The free hinge on the inner side of a knee brace needs a cover. It faces the wearer's other knee, so it will be brushed at every step and must not catch cloth.

The hinge shows a flat aluminium disc, 44 mm across; take its outer face as zero. In its middle sits a pivot pin with an M4 thread, 8 mm across and a press fit in the disc, its end 0.1 mm below that face. An M4 x 10 button-head screw, head 7.6 mm across and 2.2 mm high, goes through the cover into the pin. Tightening it must also draw the pin's shoulder against the back of the disc, so the cover works as a clamp washer.

Stay within 7 mm of the face and 50 mm across. The hinge carries no torque. We make 20 a year, for indoor use.

Twenty covers a year don't justify a mould, so this is sintered in PA12 and tumbled smooth.

It is a plain round cap, 46 mm across, which hides the 44 mm disc's edge with 1 mm to spare. The rim is only 2 mm high. From there a slope rises over 3 mm to the full height of 5 mm, so cloth slides over it.

The screw sits in a dish in the middle, 18 mm across at its floor. Its head ends 0.2 mm above the cap's top, with the wide dish round it. Under the head are a steel M4 washer, 12 mm across and 1 mm thick, and 2 mm of solid nylon round a 4.5 mm hole. The cap's flat back bears on the disc, not on the pin, whose end lies 0.1 mm lower. But the screw's head is narrower than the pin's 8 mm end, so without the washer it would press only on nylon that has no disc under it. At 1 N m the screw pulls about 1.25 kN, or 42 MPa under the bare head, close to the 48 MPa at which sintered PA12 fails. The nylon would creep down the 0.1 mm onto the pin, and the shoulder would lose its clamp. The washer reaches past the pin and loads the nylon over the disc to 20 MPa, which squeezes it by only about 0.02 mm. The pin is pressed home before the cap goes on, and the screw then holds its shoulder tight. With 3 mm of washer and nylon under the head, 6.9 mm of the screw reach into the pin.

The part in CadQuery (millimetres):

```python
"""Hinge cap."""

import cadquery as cq

CAP_D = 46
CAP_H = 5
CLEAR = {2: 2.3, 2.5: 2.8, 3: 3.4, 4: 4.5}

# the dish takes a steel washer, 12 across and 1 thick, under the screw's head
cap = (
    cq.Workplane("XZ")
    .polyline([
        (CLEAR[4] / 2, 0),
        (CAP_D / 2, 0),
        (CAP_D / 2, 2),
        (CAP_D / 2 - 3, CAP_H),
        (12, CAP_H),
        (9, CAP_H - 3),
        (CLEAR[4] / 2, CAP_H - 3),
    ])
    .close()
    .revolve(360, (0, 0, 0), (0, 1, 0))
)

result = cap
```
